In each of a prosthetic hand's four fingers, a screw-driven nut pulls the finger closed through this part. You connect two 2 mm steel pins. One is fixed across the nut's fork, which is 2.2 mm wide. The other is fixed in the finger, 7 mm from the knuckle's axis, in a slot of the same width. Pulling, the pins are 11 mm apart.

The rated load on a fingertip pulls you with 580 N. If someone wrenches the finger open, you must fail before the drive's thrust bearing, rated 1,590 N static. If a finger is knocked shut, it must fold at least 30 degrees while the nut stands still. With the finger closed, the end of the drive screw comes within 2.7 mm of the nut pin's centre. Grease is present. 400 a year.

The part is a fuse as well as a link, so one section must be clearly the weakest. That is a waist 1.8 mm wide in 1.9 mm bronze: 3.42 mm², which sees 170 MPa at 580 N. With a strength near 410 MPa it tears at about 1.4 kN, under the bearing's 1,590 N. Order the sheet at 400 to 450 MPa, with a certificate: from 465 MPa the waist would outlast the bearing's rating, and hard phosphor bronze sheet is stronger than that. The sections beside the eye and the slot are larger.

For a finger knocked shut, the far eye is a slot. It lets the finger's pin travel 4.75 mm toward the nut, which on a 7 mm crank is about 39 degrees. From a half-closed finger the fold ends sooner: after about 31 degrees the rod that bends the fingertip meets the link's far end. That still makes the 30, but with only 0.1 mm to spare, so the far end must not grow.

The nut's eye has a radius of 2.3 mm and so clears the screw's end by 0.4 mm. At 1.9 mm thick the link has 0.3 mm of play in the fork and in the finger's slot. Phosphor bronze also runs well on steel pins. The outline and slot are cut from sheet by laser, and the round eye is drilled and reamed to 2.1 mm.

CAD program (FreeCAD, mm):

```python
"""Overload link."""

import math
import FreeCAD as App
import Part
from FreeCAD import Vector

RUN = 0.1  # reamed over the size of a 2 mm pin that turns
PIN = 2
LINK_L = 11
LINK_T = 1.9
LINK_R = 2.6
LINK_GIVE = 4.5
GIVE_W = 2.25
LINK_WAIST = 1.8
LINK_EYE_R = 2.3  # at the nut, where it clears the screw's tip


def sin(a):
    return math.sin(math.radians(a))


def cos(a):
    return math.cos(math.radians(a))


def polar(r, angle):
    return r * cos(angle), r * sin(angle)


def belt(circles):
    """A face whose edge runs anticlockwise round circles (x, y, radius); a negative radius is a hollow."""
    normals, ends = [], []
    for (x0, y0, r0), (x1, y1, r1) in zip(circles, circles[1:] + circles[:1]):
        normals.append(math.degrees(math.atan2(y1 - y0, x1 - x0) - math.acos((r0 - r1) / math.hypot(x1 - x0, y1 - y0))))
    for k, (x, y, r) in enumerate(circles):
        turn = (normals[k] - normals[k - 1]) % 360 - 360 * (r < 0)
        ends.append([Vector(x, y, 0) + Vector(*polar(r, normals[k - 1] + turn * f), 0) for f in (0, 0.5, 1)])
    return closed(ends)


def closed(ends):
    """The face inside arcs (start, middle, end) and the lines between them."""
    edges = []
    for arc, after in zip(ends, ends[1:] + ends[:1]):
        edges.append(Part.Arc(*arc).toShape())
        edges.append(Part.makeLine(arc[2], after[0]))
    return Part.Face(Part.Wire(edges))


def link_outline():
    """The waist bears the rated 580 N at 170 MPa, under 0.6 of its yield, and tears at about 1.4 kN, under the bearing's 1.59 kN."""
    hollow = (LINK_WAIST / 2 + 1.8, 3.4, -1.8)
    return belt([(0, 0, LINK_EYE_R), hollow, (0, 7, LINK_R), (0, LINK_L, LINK_R), (0, 7, LINK_R), (-hollow[0], *hollow[1:])])


def link_slot():
    return belt([(0, LINK_L - LINK_GIVE, GIVE_W / 2), (0, LINK_L, GIVE_W / 2)])


link = link_outline().extrude(Vector(0, 0, LINK_T))
link = link.cut(Part.makeCylinder((PIN + RUN) / 2, LINK_T))
link = link.cut(link_slot().extrude(Vector(0, 0, LINK_T)))

result = link
Part.show(result)
```
